Intermediate shaft of a right-angle gearbox: a helical wheel drives it, and its own teeth drive a ring gear. Lengths run along its axis from the ring gear's axis, which it passes at 37 mm.
- Ring gear: 46 teeth, ratio 7.67, mean radius 68 mm, 160 mm across. Its gaps are arcs of 44.45 mm radius with flanks at 14° and 28°, 5.4 mm wide at its 79° pitch cone; the teeth rise 1.2 mm above that cone and the gaps go 4.5 mm below it. At the mean radius the cone lies 14 mm from the shaft's axis, measured along the ring gear's axis.
- Two taper bearings 35 x 80 x 32.75, outer faces at 81 and 158 mm, in one 80 mm bore. The shaft enters through that bore, toothed end first. A shim ring 35 x 45 x 1 between the second bearing and the wheel sets the preload.
- Wheel: 30 mm bore, from 159 to 181 mm, key 8 x 7 x 18; then a lock nut M30 x 1.5, 9 mm wide.
- 123 Nm, up to 12 kN thrust either way.
- Bearing and wheel are tight fits, to be drawn on from the free end.
- 3,000 a year; bevel teeth can't be generated, ground or lapped.

Ratio 7.67 against 46 teeth gives 6 teeth. They are cut in one piece with the shaft, from 20MnCr5: turned, toothed on five axes, carburised and ground on the journals. The threaded end stays soft so that the thread doesn't turn brittle.

The teeth run from 43 to 73 mm. Their flanks follow what the ring's gaps sweep out as the two roll, eased by 0.04 mm at each end so that small misalignment doesn't load the edges.

Behind them the neck is 28 mm, just under the 29.3 mm root, so the cutter runs out freely. Torsion there is 29 MPa; R2 fillets soften the bending at both ends. A 44 mm collar then passes thrust towards the wheel to the first bearing; the lock nut takes it the other way.

From there the diameters only fall: 35 mm journal, 30 mm wheel seat, M30 thread. An M10 hole in the end takes a stud for drawing on the bearing and the wheel.

CAD program (FreeCAD, mm):

```python
"""Bevel pinion."""

import FreeCAD as App
import Part
from FreeCAD import Vector
from math import asin, atan, atan2, cos, hypot, pi, radians, sin, sqrt, tan

BACKLASH = 0.12
MESH_FROM = 159
Z_BEVEL, Z_RING, OFFSET = 6, 46, 37
RING_R = 68
RING_DROP = 14
RING_CONE = radians(79)
RING_ADDENDUM = 1.2
BEVEL_ADDENDUM = 3.8
ROOT_CLEARANCE = 0.7
CUTTER_R, GAP_W, FLANKS = 44.45, 5.4, {-1: 14, 1: 28}  # 3.5 inch tooth arc; pressure angles, convex and concave
TOE, HEEL, CROWN = 43, 73, 0.04  # the pinion's flanks are eased toward both ends
MEAN_ANGLE = asin(OFFSET / (RING_R + RING_DROP / tan(RING_CONE)))
BEVEL_CONE = asin(cos(RING_CONE) * cos(MEAN_ANGLE))
BEVEL_R = RING_DROP * cos(BEVEL_CONE) / sin(RING_CONE)
SKEW = asin(sin(MEAN_ANGLE) / cos(BEVEL_CONE))
SPIRAL = atan((cos(SKEW) - RING_R * Z_BEVEL / Z_RING / BEVEL_R) / sin(SKEW))
WHEEL_KEY = (8, 7, 18, 4, 3.3)
WHEEL_FIT = 0.03
BEARING_FIT = 0.015
PINION_NECK_D, PINION_COLLAR, HEAD_CONE, JOURNAL_D, WHEEL_BORE, PINION_END = 28, 78, 81, 35, 30, 190
PINION_NECK_R, DRAW_TAP = 2, (10, 18)  # a stud in the pinion's end draws the tail cone and the wheel on
WHEEL_SEAT_TO = 178
NUT_D = 30
DRILL_PAST = 4
TAP_DRILL = {8: 6.8, 10: 8.5, 12: 10.2}
WHEEL_KEY_AT = (MESH_FROM + WHEEL_SEAT_TO) / 2


def turned(profile):
    """A solid of revolution about z from (radius, z) corners; a third number rounds that corner."""
    points = [Vector(p[0], 0, p[1]) for p in profile]
    part = Part.Face(Part.makePolygon(points + points[:1])).revolve(Vector(0, 0, 0), Vector(0, 0, 1), 360)
    for r, z, radius in (p for p in profile if len(p) == 3):
        corner = [e for e in part.Edges if isinstance(e.Curve, Part.Circle)
                  and abs(e.Curve.Radius - r) < 1e-5 and e.Curve.Center.isEqual(Vector(0, 0, z), 1e-5)]
        part = part.makeFillet(radius, corner)
    return part


def make_key(key):
    r, x = key[0] / 2, (key[2] - key[0]) / 2
    slot = Part.Wire([
        Part.LineSegment(Vector(-x, -r, 0), Vector(x, -r, 0)).toShape(),
        Part.Arc(Vector(x, -r, 0), Vector(x + r, 0, 0), Vector(x, r, 0)).toShape(),
        Part.LineSegment(Vector(x, r, 0), Vector(-x, r, 0)).toShape(),
        Part.Arc(Vector(-x, r, 0), Vector(-x - r, 0, 0), Vector(-x, -r, 0)).toShape(),
    ])
    return Part.Face(slot).extrude(Vector(0, 0, key[1]))


def keyseat(key, d, at):
    """The place of a key on a shaft of diameter d."""
    return App.Placement(Vector(d / 2 - key[3], 0, at), App.Rotation(Vector(0, 1, 0), 90))


def tapped(d, depth):
    """A blind tapped hole down from z = 0."""
    core, floor = TAP_DRILL[d], depth + DRILL_PAST
    return turned([(0, 0), (0, -floor - 0.18 * core), (core / 2, -floor), (core / 2, -depth), (d / 2, -depth), (d / 2, 0)])


def cutter_plane():
    """The plane of a tooth gap's arc: it touches the ring's pitch cone at the mean point, its origin is the arc's centre."""
    out, round_ = Vector(-sin(MEAN_ANGLE), cos(MEAN_ANGLE), 0), Vector(cos(MEAN_ANGLE), sin(MEAN_ANGLE), 0)
    along = out * sin(RING_CONE) - Vector(0, 0, cos(RING_CONE))
    spoke = round_ * cos(SPIRAL) + along * sin(SPIRAL)
    return out * RING_R - Vector(0, 0, RING_DROP) - spoke * CUTTER_R, round_.cross(along)


def flank_radius(side, height):
    return CUTTER_R + side * (GAP_W / 2 + height * tan(radians(FLANKS[side])))


def bevel_radius(z):
    return BEVEL_R + (z - RING_R * cos(MEAN_ANGLE)) * tan(BEVEL_CONE)


def bevel_flank(r, z, side, centre, axis):
    """The angle of the pinion's flank on the circle (r, z): the nearest that the ring's flank comes as the two roll."""
    reached, play = [], BACKLASH / 2 + CROWN * ((2 * z - TOE - HEEL) / (HEEL - TOE)) ** 2
    for a in map(radians, range(30, 150)):
        x, y, height = r * cos(a) - OFFSET, z, -r * sin(a)
        radius, turn = hypot(x, y), pi / 2 + MEAN_ANGLE
        if (radius - RING_R) * cos(RING_CONE) + (height + RING_DROP) * sin(RING_CONE) < RING_ADDENDUM + 0.3:
            for _ in range(6):  # turn the ring until its flank passes through this point
                d = Vector(radius * cos(turn), radius * sin(turn), height) - centre
                above = d.dot(axis)
                turn += (sqrt(d.Length**2 - above**2) - flank_radius(side, above) + side * play) / radius
            reached.append(a - (atan2(y, x) - turn) * Z_RING / Z_BEVEL)
    return max(reached) + 2 * pi / Z_BEVEL if side > 0 else min(reached)


def bevel_gap(z):
    """The section of one gap between the pinion's teeth."""
    (centre, axis), low = cutter_plane(), bevel_radius(z) - RING_ADDENDUM
    radii = [low + (RING_ADDENDUM + BEVEL_ADDENDUM + 0.5) * (k / 7) ** 1.3 for k in range(8)]
    left, right = ([(r, bevel_flank(r, z, side, centre, axis)) for r in radii] for side in (-1, 1))
    middle, half = (right[0][1] + left[0][1]) / 2, (right[0][1] - left[0][1]) / 2
    root = [(low - ROOT_CLEARANCE * depth, middle + half * k) for k, depth in ((-0.6, 0.6), (0, 1), (0.6, 0.6))]
    points = [Vector(r * cos(a), r * sin(a), z) for r, a in left[::-1] + root + right]
    flanks = Part.BSplineCurve()
    flanks.interpolate(Points=points, Parameters=[float(k) for k in range(len(points))])
    top = Vector((radii[-1] + 1) * cos(middle), (radii[-1] + 1) * sin(middle), z)
    return Part.Wire([flanks.toShape(), Part.Arc(points[-1], top, points[0]).toShape()])


def bevel_pinion_profile():
    r, seat, neck = (JOURNAL_D + BEARING_FIT) / 2, (WHEEL_BORE + WHEEL_FIT) / 2, PINION_NECK_D / 2
    return [(bevel_radius(TOE) + BEVEL_ADDENDUM, TOE), (bevel_radius(HEEL) + BEVEL_ADDENDUM, HEEL), (neck, HEEL, PINION_NECK_R), (neck, PINION_COLLAR, PINION_NECK_R),
            (r + 4.5, PINION_COLLAR), (r + 4.5, HEAD_CONE), (r, HEAD_CONE), (r, MESH_FROM - 0.5), (r - 0.25, MESH_FROM), (seat, MESH_FROM),
            (seat, WHEEL_SEAT_TO), (NUT_D / 2, WHEEL_SEAT_TO + 0.5), (NUT_D / 2, PINION_END - 1), (NUT_D / 2 - 1, PINION_END)]


gap = Part.makeLoft([bevel_gap(z) for z in range(TOE - 1, HEEL + 2, 2)], True, False, False, 8)
pinion = turned([(0, TOE), *bevel_pinion_profile(), (0, PINION_END)])
for k in range(Z_BEVEL):
    pinion = pinion.cut(gap.rotated(Vector(0, 0, 0), Vector(0, 0, 1), 360 * k / Z_BEVEL))
pinion = pinion.cut(make_key(WHEEL_KEY).transformed(keyseat(WHEEL_KEY, WHEEL_BORE, WHEEL_KEY_AT).toMatrix()))
pinion = pinion.cut(tapped(*DRAW_TAP).translated(Vector(0, 0, PINION_END)))

# removeSplitter leaves cones split at their seam, and the teeth's tips are conical
unify = Part.ShapeUpgrade.UnifySameDomain(pinion)
unify.build()
result = unify.shape()
Part.show(result)
```
